Design the plate on which a drone's film camera stands. Datum: its centre, x across, y along.

- It rests on four metal blocks, one at each corner, with M3 threads at (±54.5, ±46) and (±54.5, ±36).
- Uprights stand close on both sides, their inner faces at x ±59. The plate tilts between them and must not rub.
- Cameras weigh up to 4 kg and are held from below by 1/4-20 screws on the centre line. The user shifts the camera along y to balance it.
- Camera bases may cover the whole top, so nothing may stand above it.
- Manoeuvres reach 3 g, a load of 118 N.
- The plate is part of a floating mass, high on the aircraft: keep it light.
- Outdoor use; 200 a year.

Two slots on the centre line, each 32 x 6.5 mm, let the camera slide. They also make the weakest section, because only about 25 mm of sheet is left across the middle. With 118 N there on a 109 mm span, the moment is 3,200 N mm. At 3 mm thick that section has 37 mm³, which gives 87 MPa. Carbon laminate of 600 MPa takes that easily, so 3 mm is enough.

The plate is 117.7 mm wide and clears each upright by 0.15 mm. The eight screw holes are countersunk, so the heads lie below the top face. It is routed and countersunk from that side in one set-up.

All four edges are waisted and ten round holes are cut between slots and corners, to save mass. The full width stays at the corners, where the blocks are screwed on.

The model, in CadQuery:

```python
"""Camera plate."""

import cadquery as cq

THIN_SHEET = 3  # thickness of the plate
PLAY = 0.3  # of the plate between the uprights, half on each side
M3_CLEAR = 3.2
SIDES = (1, -1)
CORNERS = [(1, -1), (1, 1), (-1, -1), (-1, 1)]
DECK_HALF = 59
PIVOT_PITCH = 104
CAMERA_HALF_L, CAMERA_WAIST_X, CAMERA_WAIST_Y = 51.5, 49, 42
CAMERA_FLAT_X, CAMERA_FLAT_Y = 42, 28  # where the straight edges at each corner end
CAMERA_HOLES = [(35.3, 29.3, 19), (33, 0, 19), (16.7, 16.5, 12)]
CAMERA_SLOT, CAMERA_SLOT_Y = (32, 6.5), 18.3  # for 1/4-20 camera screws
BLOCK_W = 9
BLOCK_SCREWS = (6, 16)  # inward from the blocks' pivots, which lie at y ±52
COUNTERSINK_D = 6.8  # ISO 10642 M3


def mirrored(half):
    """The corners of a whole outline from those right of its centre line."""
    return half + [(-c[0], *c[1:]) for c in reversed(half) if c[0]]


def sheet(corners, thickness):
    """A sheet with its outline through corners (x, y, radius)."""
    body = cq.Workplane("XY").polyline([c[:2] for c in corners]).close().extrude(thickness)
    for x, y, r in corners:
        body = body.edges(cq.selectors.NearestToPointSelector((x, y, thickness / 2))).fillet(r)
    return body


BLOCK_X = DECK_HALF - BLOCK_W / 2
CAMERA_SCREWS = [(sx * BLOCK_X, sy * (PIVOT_PITCH / 2 - at)) for sx, sy in CORNERS for at in BLOCK_SCREWS]

half = DECK_HALF - PLAY / 2
quarter = [(CAMERA_FLAT_X, CAMERA_HALF_L, 60), (half, CAMERA_HALF_L, 3), (half, CAMERA_FLAT_Y, 30)]
plate = sheet(
    mirrored([(0, -CAMERA_WAIST_Y, 90), *[(x, -y, r) for x, y, r in quarter], (CAMERA_WAIST_X, 0, 40),
              *reversed(quarter), (0, CAMERA_WAIST_Y, 90)]),
    THIN_SHEET,
)
for x, y, d in CAMERA_HOLES:
    plate = (
        plate.faces(">Z").workplane(origin=(0, 0, 0))
        .pushPoints(list({(sx * x, sy * y) for sx, sy in CORNERS}))
        .hole(d)
    )
plate = (
    plate.faces(">Z").workplane(origin=(0, 0, 0))
    .pushPoints([(0, side * CAMERA_SLOT_Y) for side in SIDES])
    .slot2D(*CAMERA_SLOT, angle=90)
    .cutThruAll()
    .faces(">Z").workplane(origin=(0, 0, 0))
    .pushPoints(CAMERA_SCREWS)
    .cskHole(M3_CLEAR, COUNTERSINK_D, 90)
)

result = plate
```
